Design the bearing for a folding drone arm. Two of them sit in one aluminium eye, pushed in from either side. The eye is 13 mm wide and 10 mm across, with a reamed 6.5 mm hole. A ground steel pin, 4.96 mm in diameter, turns in them through 100°, a few times a day, by hand.

Outside each bearing a steel sleeve with a 9.4 mm flange is pressed toward the eye with 1,150 N and rubs there, dry, to brake the arm. Its rubbing face lies 7 mm from the eye's middle, and it must not touch the aluminium.

In flight the pin loads the eye with 600 N. A knock on the folded arm can bring 3,100 N once in a while. The joint sees dust and damp. Yearly need: 2,400.

The part has two jobs: a journal for the pin and a rubbing face for the brake. Phosphor bronze does both against steel without lubricant, and keeps steel off the aluminium.

The flange is 0.5 mm thick, which fills the space from the eye's side at 6.5 mm to the sleeve's face at 7 mm. At 9.4 mm across it matches the sleeve and stays inside the 10 mm eye.

The barrel is 6 mm long, so two of them leave a 1 mm gap in the middle and both flanges seat. It is 6.53 mm in a 6.5 mm hole, a light press, with a 0.3 mm chamfer to start it. The 5 mm bore gives the pin 0.04 mm of play, less what the press fit closes.

Flight load is 300 N on 5 × 6 mm, or 10 MPa. The knock makes 52 MPa, briefly and without turning. Bore and outside are turned in one chucking, so they run true, and the flange is faced after parting.

The model, in CadQuery:

```python
"""Pivot bush. z = 0 is the eye's side, 6.5 mm from its middle: the flange stands on it, and the barrel runs down into the eye."""

import cadquery as cq

EDGE = 0.3
PIVOT_HOLE = 5
BUSH_D = 6.53
BUSH_L = 6
BUSH_FLANGE_D = 9.4
BUSH_FLANGE_T = 0.5

bush = (
    cq.Workplane("XY")
    .circle(BUSH_FLANGE_D / 2)
    .extrude(BUSH_FLANGE_T)
    .faces("<Z")
    .workplane()
    .circle(BUSH_D / 2)
    .extrude(BUSH_L)
    .faces("<Z")
    .edges()
    .chamfer(EDGE)
    .faces(">Z")
    .workplane()
    .hole(PIVOT_HOLE)
)

result = bush
```
